- Last link of every finger and thumb on a robot's two hands.
- Datum: its hinge pin, along y; the finger points to −z and closes toward −x.
- Hinge: 2 mm pin, fixed in the fork of the link above. The fork is 8.4 wide, and its floor lies 6.3 above the pin. Its cheeks end in a radius of 5.7 about the pin. The cords swing the tip from 4.5° behind straight, on the open thumb, to 79° closed, on the index finger.
- Two crossed cords, 0.6 thick, come down at y ±3.2 and bend the tip. They must act at a radius of 5, be drawn taut at assembly and then stay fixed.
- It must not bend backward noticeably.
- A silicone pad, 7 in diameter and 2 thick, gives grip on the closing side.
- Load when the servo stalls: 6 N on the pad of a straight finger, but 8.6 N on that of the closed index finger, 20 below the pin, so 8.6 x 20 / 5 = 34 N in a cord.
- Dry rooms. 200 a year.

Hinge, pulley and finger shape all fall within 32 mm, so I make them one nylon powder print. Two hundred a year is still few for a mould with slanting cord holes.

Cylinders of 9.4 mm diameter carry the cords, whose middle then runs at the required 5 mm radius. Together with the tongue between them they are 7.8 mm wide and leave 0.3 mm on each side in the fork. Two slanting 1.3 mm holes lead the cords to a single screw on the closing side. They are pulled taut there and clamped under its head, which needs no knots and can be reset. Clamping alone does not surely hold 34 N: if the 2.2 mm screw presses with 200 N, half of it on each cord, a friction of 0.1 on both faces holds 20 N, and the bends at the hole raise that to about 27 N. So each cord must be laid once round the screw, clockwise, before this is tightened, which brings about 50 N. The seat leaves 1.3 mm beside the thread, enough for both. Pull the first one with 34 N to make sure.

The tongue is round in front and has a square heel behind. When the tip bends backward, the heel meets the fork's floor just past straight.

The pin's eye is 2.4 mm, so it turns freely on the fixed pin. A 7.3 mm recess holds the pad, which stands just under 1 mm proud. The tip tapers and bends slightly toward the grip.

CAD program (CadQuery, mm):

```python
"""Fingertip."""

import cadquery as cq

PILOT = {2.2: 1.7, 2.9: 2.3, 4.2: 3.3}  # for thread-forming screws
PLAY = 0.3  # on each side in the fork, and on the diameter of the pad's recess
FINGER_T = 12
TONGUE = 4.2
FORK = 8.4
PIN_EYE = 2.4
TIP = 26
TENDON = 0.6
TENDON_WAY = 1.3
PULLEY_R = 5
GROOVE_END = -5.9
CORD_Y = 3.2
CLAMP_AT = (-3.8, -12.5)
CLAMP_HEAD = 4.8
FINGER_PAD, PAD_AT = (7, 2), (-5.2, -19.5)  # diameter and thickness; x and z
SIDES = (1, -1)


def facing(point, way):
    """A place with its z along way; its x is level."""
    way = cq.Vector(way)
    return cq.Workplane(cq.Plane(origin=point, xDir=cq.Vector(0, 0, 1).cross(way), normal=way))


def rod(place, d, top, bottom):
    """A cylinder on the z axis of a place, between two heights."""
    return place.workplane(offset=bottom).circle(d / 2).extrude(top - bottom)


clamp_screw = facing((CLAMP_AT[0], 0, CLAMP_AT[1]), (-1, 0, 0))


def tongue(low):
    """The end of a link that turns on the pin. Its square heel stops it just past straight."""
    r = FINGER_T / 2 - 0.3
    heel, nose = 0.5, r - 0.1
    return (
        cq.Workplane("XZ", origin=(0, TONGUE / 2, 0))
        .moveTo(-r, low)
        .lineTo(r, low)
        .lineTo(r, r - heel)
        .tangentArcPoint((r - heel, r), relative=False)
        .lineTo(nose - r, r)
        .tangentArcPoint((-r, r - nose), relative=False)
        .close()
        .extrude(TONGUE)
    )


CORD_HOLES = [((0, s * (CORD_Y - 0.3), GROOVE_END), (CLAMP_AT[0], s * 1.2, CLAMP_AT[1] + 1.5)) for s in SIDES]


def clamp_cuts(holes):
    """The seat of a clamping screw, and the holes that lead to it."""
    cuts = cq.Workplane().add(rod(clamp_screw, CLAMP_HEAD, 5, 0)).add(rod(clamp_screw, PILOT[2.2], 0, -7.5))
    for start, end in holes:
        way = cq.Vector(end) - cq.Vector(start)
        cuts.add(rod(facing(start, way), TENDON_WAY, way.Length + 0.6, -0.6))
    return cuts


def make_fingertip():
    """The two outer bones as one link, a little bent."""
    sections = [
        cq.Wire.makeEllipse(deep / 2, wide / 2, cq.Vector(x, 0, z), cq.Vector(0, 0, 1), cq.Vector(1, 0, 0))
        for z, x, deep, wide in (
            (-7.8, 0, 11.6, 12.8),
            (-15, -0.4, 11.2, 12.4),
            (-21, -1.6, 9.8, 11.2),
            (-24.5, -2.6, 7, 8.4),
            (-TIP, -3, 3, 4),
        )
    ]
    tip = cq.Workplane(obj=cq.Solid.makeLoft(sections))

    half = FORK / 2 - PLAY
    pulley = cq.Workplane("XZ", origin=(0, half, 0)).circle(PULLEY_R - TENDON / 2).extrude(2 * half)
    neck = cq.Workplane("XY", origin=(0, 0, -8.5)).rect(6.4, 2 * half).extrude(GROOVE_END + 8.5)
    tip = tip.union(cq.Workplane().add(tongue(-8.5)).add(pulley).add(neck))

    pin_eye = cq.Workplane("XZ", origin=(0, 9, 0)).circle(PIN_EYE / 2).extrude(18)
    pad_recess = (
        cq.Workplane("YZ", origin=(-9, 0, PAD_AT[1]))
        .circle((FINGER_PAD[0] + PLAY) / 2)
        .extrude(PAD_AT[0] + 9)
    )
    return tip.cut(cq.Workplane().add(pin_eye).add(pad_recess).add(clamp_cuts(CORD_HOLES)))


result = make_fingertip()
```
